The left shin of a toy robot is a hollow shell in two halves, and this is the outer one. Its neighbours, as (back, up) from the knee axis and outward from the leg's middle plane:

- Thigh: a hub reaching 11 mm outward, with a 6.1 mm hole on the knee axis, and in front of it a tongue 8.5 mm outward that reaches to (-16.5, -7). It swings ±12°.
- Link: 3 mm thick, centred on the middle plane, with a 3.4 mm eye at (10, -6). It pulls with 2 N.
- Foot: a 6 mm pivot at (21.5, -60.5), from 9.2 mm outward. The foot's own shell begins at 11.7. In front, its top stops the shin upright, 59.5 mm below the knee axis.
- Motor and gearbox: 9 mm outward, up to 34 mm above the ankle. They tip forward by 12° with the foot.
- Ankle spring: its coil lies 11.8 to 14.4 mm outward, and its leg needs a rest at (19.8, -54) for 3 N.
- Knee spring: its coil, 6.7 mm inside, lies round the knee axis 0.7 to 3.3 mm outward. Its leg, 2.9 mm outward, presses down on the link's pivot with 2 N.
- Inner half: 6.5 mm posts on the knee axis and at (-7.7, -48), each with a 4.15 mm socket that ends 1 mm inward of the middle plane, and a 3.3 mm hole at (10, -6). Its tapping screws are 2 x 6 mm.
- A 70 N pull sideways on the sole, 88 mm below the knee, loads this half's knee pivot with 310 N.

No fastener may show outside. Make 300,000 a year.

Three pivots and two spring rests have to keep their places on one shell, so all are moulded with it, in ABS with 2 mm walls.

The knee's pivot is a post, 5.6 mm at its end and 5.9 where the thigh bears. It grows from an ear about 2.3 mm thick, which the groove round its button thins to 1.7, and the thigh bears 3.6 mm from its root. Alone it would see 310 x 3.6 / 20.7 mm³ = 54 MPa, above ABS's 45, so it relies on the inner half's post, which it meets and is screwed to. That has to be tested, and the thin ring of the ear with it.

The link turns on a 3.2 mm post with a shoulder that keeps it in the middle; a 1.4 mm rib props the post from below, against the knee spring that lies on it. At the ankle a 2 mm cheek has a 6.3 mm hole for the foot's pivot, and a 2.6 mm peg on its outer face holds the spring.

Screws come from the inner half into the knee post and a boss low at the front, so none shows outside. The outer face bears a raised pattern of 0.45 mm.

CAD program (CadQuery, mm):

```python
"""Shin outer left. x runs outward from the leg's middle plane, y back from the hip's axis and z up from the floor; the knee's axis is at y 2.5, z 90.5."""

import math
import cadquery as cq

WALL = 2
DRAFT = 1
SKIN_DRAFT = 2
BOSS_DRAFT = 0.75
PILOT, BOSS = 1.6, 4  # diameters at a screw.
SPIGOT = 1
FAR = 40  # a height beyond every skin
HIP, KNEE, ANKLE = (0, 141), (2.5, 90.5), (24, 30)
LINK_PIN = (10, 135)
LINK_THICK = 3
LINK_POST = 3.2
TONGUE_HALF = 8.5
KNEE_HALF = 11
KNEE_RING = 15
KNEE_OUT = 16
KNEE_PIN, POST_RIB = 5.6, (1.4, 6.5)  # the outer half of the knee's pivot
KNEE_EAR = [(-8, 84), (-8, 101, 10.2), (13, 99.6, 3), (13.4, 84)]
SHIN = [(33.6, -9.2, 30, 16.2, 2.3, 3, 0.55), (42, -9.4, 31, 16.9, 2.3, 3, 0.55), (52, -10, 31, 17.1, 2.4, 3, 0.55), (63, -11.6, 28.6, 16.5, 2.6, 3, 0.55),
        (76, -15.2, 22.6, 14.8, 3.1, 3.2, 0.55), (82, -17.2, 19.8, 14.1, 3.5, 3.8, 0.52), (87, -18.5, 18.2, 14, 3.7, 4.2, 0.5)]
KNEECAP = [(85.6, -19, 18.9, 14.6, 3.8, 4.4, 0.5), (88.4, -19.3, 18.5, 14.6, 3.8, 4.4, 0.5)]
INSTEP = [(31, -8.8, 28, 13.4, 2.3, 3, 0.55), (51, -8.8, 28, 13.6, 2.3, 3, 0.55)]
GAITER_CUT = [(-20, 40.4), (-8.8, 39.6), (-4.6, 33), (-4.6, 25), (-20, 25)]
SHIN_RELIEF = [(-8, 63), (-4, 67.6), (0, 65), (4, 62.4), (7.7, 65), (11.5, 69), (14.4, 65), (13, 59), (14, 53.5), (17.8, 49), (16.4, 44.5), (12.5, 42), (10, 44.8),
               (5.9, 44), (1, 41.8), (-4, 42), (-5.8, 45), (-3, 47), (1, 47.4), (3.2, 51), (2.4, 56.8), (-3.5, 58.5)]
RELIEF_RISE = 0.45
SHIN_SCREW = (-5.2, 42.5)
ANKLE_D = 22
ANKLE_HALF = 11.4
ANKLE_PIN, ANKLE_PEG, ANKLE_SPRING_X = 6, ((22.3, 36.5), 2.6), 13.1  # the pivot, the spring's peg on the shin, and the middle of its coil.
BOX_HALF = 9


def point(u, v, h):
    return cq.Vector(h, u, v)


def tan(degrees):
    return math.tan(math.radians(degrees))


def span(values, s):
    """The index of the last of the rising values that is not above s."""
    return sum(value <= s for value in values) - 1


def running(steps):
    """The distance run at each end of the steps, from 0."""
    run = [0]
    for step in steps:
        run.append(run[-1] + step)
    return run


def rect(u0, u1, v0, v1, radius=0):
    return [(u0, v0, radius), (u1, v0, radius), (u1, v1, radius), (u0, v1, radius)]


def contour(corners, h, inset=0):
    """A closed wire through corners (u, v) or (u, v, radius), moved inward by inset."""
    flat = [cq.Vector(c[0], c[1]) for c in corners]
    hand = math.copysign(1, sum(a.cross(b).z for a, b in zip(flat, flat[1:] + flat[:1])))
    runs = []
    for k, corner in enumerate(flat):
        come, go = (corner - flat[k - 1]).normalized(), (flat[(k + 1) % len(flat)] - corner).normalized()
        turn = math.atan2(come.cross(go).z, come.dot(go))
        here = corner + cq.Vector(-(come + go).y, (come + go).x) * (hand * inset / (1 + come.dot(go)))
        if len(corners[k]) > 2 and corners[k][2]:
            radius = max(corners[k][2] - inset * hand * math.copysign(1, turn), 0.2)
            leg = radius * math.tan(abs(turn) / 2)
            runs.append([here - come * leg, here + (go - come).normalized() * (radius * (1 / math.cos(turn / 2) - 1)), here + go * leg])
        else:
            runs.append([here])
    runs = [[point(p.x, p.y, h) for p in run] for run in runs]
    edges = []
    for run, following in zip(runs, runs[1:] + runs[:1]):
        if len(run) > 1:
            edges.append(cq.Edge.makeThreePointArc(*run))
        edges.append(cq.Edge.makeLine(run[-1], following[0]))
    return cq.Wire.assembleEdges(edges)


def prism(corners, h0, h1, draft=DRAFT, inset=0):
    """An outline drawn from height h0, where it has its size, to h1, and tapered by the draft."""
    return cq.Solid.makeLoft([contour(corners, h0, inset), contour(corners, h1, inset + abs(h1 - h0) * tan(draft))], True)


def spindle(at, *steps):
    """A solid of revolution along x, through steps of (diameter, height)."""
    profile = [(0, steps[0][1]), *[(d / 2, h) for d, h in steps if d], (0, steps[-1][1])]
    plane = cq.Plane(origin=(0, *at), xDir=(0, -0.79, 0.53), normal=(0, 0.53, 0.79))
    return cq.Workplane(plane).polyline(profile).close().revolve(360, (0, 0), (0, 1)).val()


def post(at, d, h0, h1, draft=DRAFT):
    """A round post or hole, d across at height h0, that tapers toward h1; a negative draft widens it."""
    return spindle(at, (d, h0), (d - 2 * abs(h1 - h0) * tan(draft), h1))


def through(stations, values):
    """A smooth curve through the values that never overshoots them."""
    rates = [(b - a) / (t - s) for a, b, s, t in zip(values, values[1:], stations, stations[1:])]
    slopes = [rates[0], *(2 * p * q / (p + q) if p * q > 0 else 0 for p, q in zip(rates, rates[1:])), rates[-1]]

    def value(s):
        k = min(max(span(stations, s), 0), len(rates) - 1)
        step = stations[k + 1] - stations[k]
        t = min(max((s - stations[k]) / step, 0), 1)
        return (1 - t) ** 2 * ((1 + 2 * t) * values[k] + t * step * slopes[k]) + t * t * ((3 - 2 * t) * values[k + 1] + (t - 1) * step * slopes[k + 1])
    return value


def arch(place, a0, a1, height, n0, n1, crest, base, lean):
    """A section from a0 over its crest to a1, closed along the parting; n is 2 for an ellipse and 4 for nearly square."""
    fine, top = [], a0 + (a1 - a0) * crest
    for k in range(201):
        t = math.pi * k / 200
        n, half = (n0, a0 - top) if k < 100 else (n1, a1 - top)
        rise = abs(math.sin(t)) ** (2 / n) if 0 < k < 200 else 0
        half -= math.copysign(min(lean * height * rise, 0.4 * abs(half)), half)
        fine.append(place(top + half * abs(math.cos(t)) ** (2 / n), base + (height - base) * rise))
    run = running((b - a).Length for a, b in zip(fine, fine[1:]))
    spots = [(span(run, s), s) for s in [run[-1] * k / 12 for k in range(1, 12)]]
    points = [fine[0], *(fine[i] + (fine[i + 1] - fine[i]) * ((s - run[i]) / (run[i + 1] - run[i])) for i, s in spots), fine[-1]]
    ends = [(place(a0 + lean, base + 1) - fine[0]), (fine[-1] - place(a1 - lean, base + 1))]
    curve = cq.Edge.makeSpline(points, tangents=[e.normalized() * (run[-1] / 12) for e in ends], parameters=list(range(13)), scale=False)
    return cq.Wire.assembleEdges([curve, cq.Edge.makeLine(fine[-1], fine[0])])


def skin(rows, inset=0, sections=18, past=None):
    """Half of a sculpted body, lofted through rows (station, from, to, height, n at from, n at to, crest) that are stacked along v.
    With an inset it is the room inside, which reaches a little past the parting. All of it has draft."""
    stations = [r[0] for r in rows]
    curves = [through(stations, [r[k] for r in rows]) for k in range(1, 7)]
    first, last, reach = stations[0] + inset, stations[-1] - inset, abs(inset)
    base = -(abs(inset) / 2 if past is None else past)

    def sizes(s):
        near = [(t, math.sqrt(max(reach ** 2 - (t - s) ** 2, 0))) for k in range(-20, 21) for t in [min(max(s + reach * k / 20, stations[0]), stations[-1])]]
        moved = [sign * (min(sign * curve(t) - d for t, d in near) if inset > 0 else max(sign * curve(t) + d for t, d in near)) for sign, curve in zip((-1, 1, 1), curves)]
        return [*moved, *(curve(s) for curve in curves[3:])]

    fine = [(s, *sizes(s)[:3]) for k in range(161) for s in [first + (last - first) * k / 160]]
    run = running(math.hypot(b[0] - a[0], max(abs(p - q) for p, q in zip(a[1:], b[1:]))) for a, b in zip(fine, fine[1:]))
    station, wires = through(run, [f[0] for f in fine]), []
    for k in range(sections):
        s = station(run[-1] * k / (sections - 1))
        tilt = tan(DRAFT) * (1 - 2 * (s - first) / (last - first))
        place = lambda a, h: point(a, s + tilt * h, h)
        steep = max(abs(p - q) for p, q in zip(sizes(min(s + 0.1, last))[:2], sizes(max(s - 0.1, first))[:2])) / 0.2
        wires.append(arch(place, *sizes(s), base, tan(SKIN_DRAFT) * min(math.hypot(1, steep), 3)))
    return cq.Solid.makeLoft(wires)


def boss(at, meet=-SPIGOT, top=FAR):
    return post(at, BOSS, meet, top, -BOSS_DRAFT)


def pilot(at, meet=-SPIGOT, depth=6.5):
    return spindle(at, (PILOT + 0.5, meet - 0.1), (PILOT, meet + 0.3), (PILOT - 2 * depth * tan(BOSS_DRAFT), meet + depth))


LINK_FOOT = (KNEE[0] + LINK_PIN[0] - HIP[0], KNEE[1] + LINK_PIN[1] - HIP[1])


def shin_body(inset=0):
    calf = skin(SHIN, inset).cut(prism(GAITER_CUT, -3, FAR, -DRAFT, -inset)).fuse(skin(INSTEP, inset, sections=3))
    return calf.cut(post(ANKLE, ANKLE_D + 0.8 + 2 * inset, ANKLE_HALF - inset, FAR, -DRAFT))


def ring_boss(at, base_d, h0, ring_d, h1):
    """A cone that ends in a ring round a shallow button."""
    return spindle(at, (base_d, h0), (ring_d + 0.8, h1 - 0.4), (ring_d, h1), (ring_d - 4, h1), (ring_d - 4.8, h1 - 0.7), (ring_d - 6, h1 - 0.7), (ring_d - 7.4, h1 - 0.2), (0, h1))


def shin_outside():
    cheek = [(ANKLE[0] - 5, ANKLE[1] - 5, 4.8), (ANKLE[0] + 5, ANKLE[1] - 5, 4.8), (ANKLE[0] + 5, 36), (ANKLE[0] - 5, 36)]
    return shin_body().fuse(skin(KNEECAP, sections=3), prism(KNEE_EAR, 0, KNEE_HALF + 2.6), ring_boss(KNEE, 19.2, KNEE_HALF + 2, KNEE_RING, KNEE_OUT),
                            prism(cheek, 0, ANKLE_HALF))


def shin_cuts():
    return [prism([(-14.6, 95), (-14.6, 85), (-11, 81), (0, 81), (0, 95)], -1, TONGUE_HALF + 0.3),
            prism([(-9.2, 86.6), (-5, 81.8), (10, 81.8), (13.8, 84), (13.8, 104), (-9.2, 104)], -1, KNEE_HALF + 0.25),
            prism(rect(12, 16.6, 84.4, 95), -1, 3.4), post(KNEE, 13, 0, KNEE_HALF + 2.6),
            prism([(-1.6, 20), (33, 20), (33, 33.4), (24.8, 33.4), (24.8, 36.6), (-1.6, 36.6)], -1, BOX_HALF + 0.4),
            post(ANKLE, ANKLE_PIN + 0.3, BOX_HALF, FAR, 0)]


def shin_posts():
    """The knee's pivot and the link's post."""
    shoulder = LINK_THICK / 2 + 0.15
    (y, z), (thick, deep) = LINK_FOOT, POST_RIB
    rib = prism(rect(y - thick / 2, y + thick / 2, z - deep, z - 1), shoulder + 0.3, KNEE_HALF + 1.6, -BOSS_DRAFT)
    return [boss(KNEE, top=1), post(KNEE, KNEE_PIN, 0.15, KNEE_HALF + 3.2, -BOSS_DRAFT), rib,
            spindle(LINK_FOOT, (LINK_POST - 0.5, -shoulder - 2), (LINK_POST - 0.05, -shoulder - 1.7), (LINK_POST, shoulder), (4.2, shoulder), (4.5, KNEE_HALF + 1))]


def make_shin_outer_left():
    pattern = cq.Solid.makeLoft([cq.Wire.assembleEdges([cq.Edge.makeSpline([point(y, z, h) for y, z in SHIN_RELIEF], periodic=True)]) for h in (6, 22)], True)
    relief = pattern.intersect(skin(SHIN, -RELIEF_RISE, past=0))
    peg = post(*ANKLE_PEG, ANKLE_HALF - 0.5, ANKLE_SPRING_X + 2.6, BOSS_DRAFT)
    outside = shin_outside().fuse(relief, peg)
    room = shin_body(WALL).cut(boss(SHIN_SCREW))

    shell = cq.Workplane(obj=outside).cut(cq.Workplane(obj=room)).union(boss(SHIN_SCREW, top=1))
    for cut in shin_cuts():
        shell = shell.cut(cut)
    for part in shin_posts():
        shell = shell.union(part)
    return shell.cut(pilot(KNEE, depth=11.5)).cut(pilot(SHIN_SCREW, depth=7))


result = make_shin_outer_left()
```
